Inside the curved shaft of a surgical punch, a rod carries the handle's pull to the cutting jaw. Distances in mm; "down" is toward the finger rings, square to the plane of the bend.

- Passage: 2.6 bore, straight, then 33° left on a 40 radius. The straight axes cross 85.2 ahead of the rear pin.
- Rear: a link 0.8 thick with an eye of 1.2 radius, on a 0.88 pin on the axis, sloping down 21°.
- Tube mouth: 33 past the crossing.
- Front pin: 0.88, lying 42.4 past the crossing and 0.9 below the axis, in a jaw slit 0.9 wide. It swings on a 1.7 radius below a 1.28 pivot pin, which is 43.5 past the crossing and 0.4 above the axis.
- Stroke: 1.46 forward to open. Pull 300 N per bite, before friction, for 25,000 bites, 900 N at overload.
- It enters from behind, through the bore.
- Saline, steam; 2,000 a year.

The rod must be strong in tension yet flex sideways in the bend at every stroke. Hard 301 spring wire, 2.5 mm round, fills the bore and is bent to the same curve. In the bend it is milled to webs 0.4 mm thick, which flex about 140 times more easily than the full round. They still keep 1.0 mm² of section, so a bite gives 300 MPa before friction and an overload 900 MPa. Short round lands between the webs keep the rod in the middle.

The rear end is a fork with a 0.9 mm slot. Its round outside slides in the passage and takes the link's side force.

In front, a flat neck grows from 0.4 to 0.85 mm thick toward the eye, to fit the jaw's slit. It also drops toward the pin, and its top slopes away to clear the jaw's pivot pin. The neck is slim enough for the eye to be worked through the bore. Both holes are reamed in one jig, which sets their axes 33° apart in the plane of the bend, each square to its own leg.

The model, in CadQuery:

```python
"""Pull rod: origin on the rear axis, 9.8 behind the rear pin; x forward, y up, z to the right."""

from math import cos, radians, sin, tan
import cadquery as cq

SLIT_W = 0.9
CORNER = 95
BEND = 33
BEND_R = 40
FRONT_LEG = 31
BORE = 2.6
TIP = cq.Location((CORNER, 0, 0)) * cq.Location((0, 0, 0), (0, 1, 0), BEND) * cq.Location((FRONT_LEG, 0, 0))
JAW_PIVOT = cq.Vector(12.5, 0.4)
FORK = cq.Vector(9.8, 0)
HEEL = cq.Vector(-1.1, -1.3)
DRIVE = JAW_PIVOT + HEEL
PIN_D = 0.9
LINK_PIN_D = 0.9
ROD_D, FORK_L, KNEE, LAND_L, FLEX_T, WAIST_R = BORE - 0.1, 2.8, 6, 1.2, 0.4, 1.1
FORK_END, CHORD = FORK.x - FORK_L / 2, 2 * KNEE * cos(radians(BEND / 2))
EYE_T, EYE_R, EYE_END, NECK_FROM, THIN_TO, THICK_FROM = 0.85, 1, DRIVE.x + 1.2, -14, -12, 8
NECK_ROWS = [
    (NECK_FROM, -1.2, 0), (9.7, -1.2, 2), (DRIVE.x - 0.4, DRIVE.y - EYE_R, 1), (EYE_END, DRIVE.y - EYE_R, 0.6),
    (EYE_END, 0.25, 1.3), (DRIVE.x - 0.9, 0, 2), (7, 0.1, 20), (NECK_FROM, 1.2, 0)]


def outline(rows):
    points = [row[:2] for row in rows]
    shape = cq.Sketch().polygon(points + points[:1])
    for x, y, radius in rows:
        if radius:
            shape = shape.reset().vertices(cq.selectors.NearestToPointSelector((x, y, 0))).fillet(radius)
    return shape.reset()


def waists():
    """What is cut from both sides of the rod, each as its place and its outline."""
    knee, reach, thin = cq.Location((CORNER - KNEE, 0, 0)), (CHORD - LAND_L) / 2, FLEX_T / 2
    root, end = KNEE - FRONT_LEG + LAND_L / 2, EYE_END + ROD_D
    web = outline([(-reach, ROD_D, 0), (-reach, thin, WAIST_R), (reach, thin, WAIST_R), (reach, ROD_D, 0)])
    neck = outline([(root, ROD_D, 0), (root, thin, WAIST_R), (THIN_TO, thin, BEND_R),
                    (THICK_FROM, EYE_T / 2, 0), (end, EYE_T / 2, 0), (end, ROD_D, 0)])
    half_bend = cq.Location((0, 0, 0), (0, 1, 0), BEND / 2)
    cuts = [
        (knee * cq.Location((-CHORD / 2, 0, 0)), web),
        (knee * half_bend * cq.Location((CHORD / 2, 0, 0)), web),
        (TIP, neck),
    ]
    return [(place * cq.Location((0, 0, 0), (1, 0, 0), side), cut) for place, cut in cuts for side in (90, -90)]


slope = radians(BEND)
tangent = BEND_R * tan(slope / 2)
leg = FRONT_LEG + NECK_FROM
path = (
    cq.Workplane("XZ")
    .moveTo(FORK_END, 0)
    .lineTo(CORNER - tangent, 0)
    .tangentArcPoint((CORNER + tangent * cos(slope), -tangent * sin(slope)), relative=False)
    .lineTo(CORNER + leg * cos(slope), -leg * sin(slope))
)
rod = cq.Workplane("YZ", origin=(FORK_END, 0, 0)).circle(ROD_D / 2).sweep(path)

tip = cq.Plane(TIP)
rod = rod.union(cq.Workplane(tip).placeSketch(outline(NECK_ROWS)).extrude(EYE_T, both=True))
for place, cut in waists():
    rod = rod.cut(cq.Workplane(cq.Plane(place)).placeSketch(cut).extrude(ROD_D, both=True))

rod = (
    rod
    .cut(cq.Workplane("XY", origin=(FORK_END, 0, 0)).box(2 * FORK_L, 2 * ROD_D, SLIT_W))
    .cut(cq.Workplane("XY").center(FORK.x, FORK.y).circle(LINK_PIN_D / 2).extrude(ROD_D, both=True))
    .cut(cq.Workplane(tip).center(DRIVE.x, DRIVE.y).circle(PIN_D / 2).extrude(ROD_D, both=True))
)

result = rod
```
